- Purpose: supports the end of a fixed gear pin in a glass-filled nylon housing and takes the rubbing of the gear's end face.
- Pin: hardened steel, 1.5 mm m6, slid in by hand at assembly.
- Housing seat: 3.0 mm across, 1.35 mm deep with a 0.15 mm lead-in at its mouth, blind, in a boss about 5 mm across.
- The gear's end face lies nominally 1.55 to 1.6 mm from the seat's floor. It must never touch the plastic, and needs at least 0.05 mm of play.
- Side load from the pin: up to about 150 N with the servo stalled.
- Greased; must not work loose or turn.
- Three in each servo, 150,000 a year.

The lead-in at the seat's mouth and the chamfer at the inner end of whatever sits in it take 0.15 mm each, so 1.05 mm of the depth bears. Straight in the plastic, the pin would press with 150 / (1.5 × 1.05) = 95 MPa. A sleeve 3 mm across halves that to 48 MPa.

It is 1.5 mm long, so it stands 0.15 mm out of its seat. The gear then runs on brass and keeps its play.

The outside is knurled to 3.03 mm and bites into the 3.0 mm seat, which stops it from turning. The bore is reamed to 1.51 mm, so the pin slides in but has hardly any play.

Brass C360 suits both the rubbing face and fast bar turning at 150,000 a year. Both ends have 0.15 mm chamfers inside and out. The bush therefore has no wrong way round when it is pressed in.

CAD program (CadQuery, mm):

```python
"""Pin bush."""

import cadquery as cq

fine_lead_in = 0.15  # chamfer that finds a seat; the fine one on thin walls and pins
sliding_d = 1.51
bush_knurl_d = 3.03
bush_l = 1.5

result = (
    cq.Workplane("XY")
    .circle(bush_knurl_d / 2)
    .circle(sliding_d / 2)
    .extrude(bush_l)
    .edges("%CIRCLE")
    .chamfer(fine_lead_in)
)
```
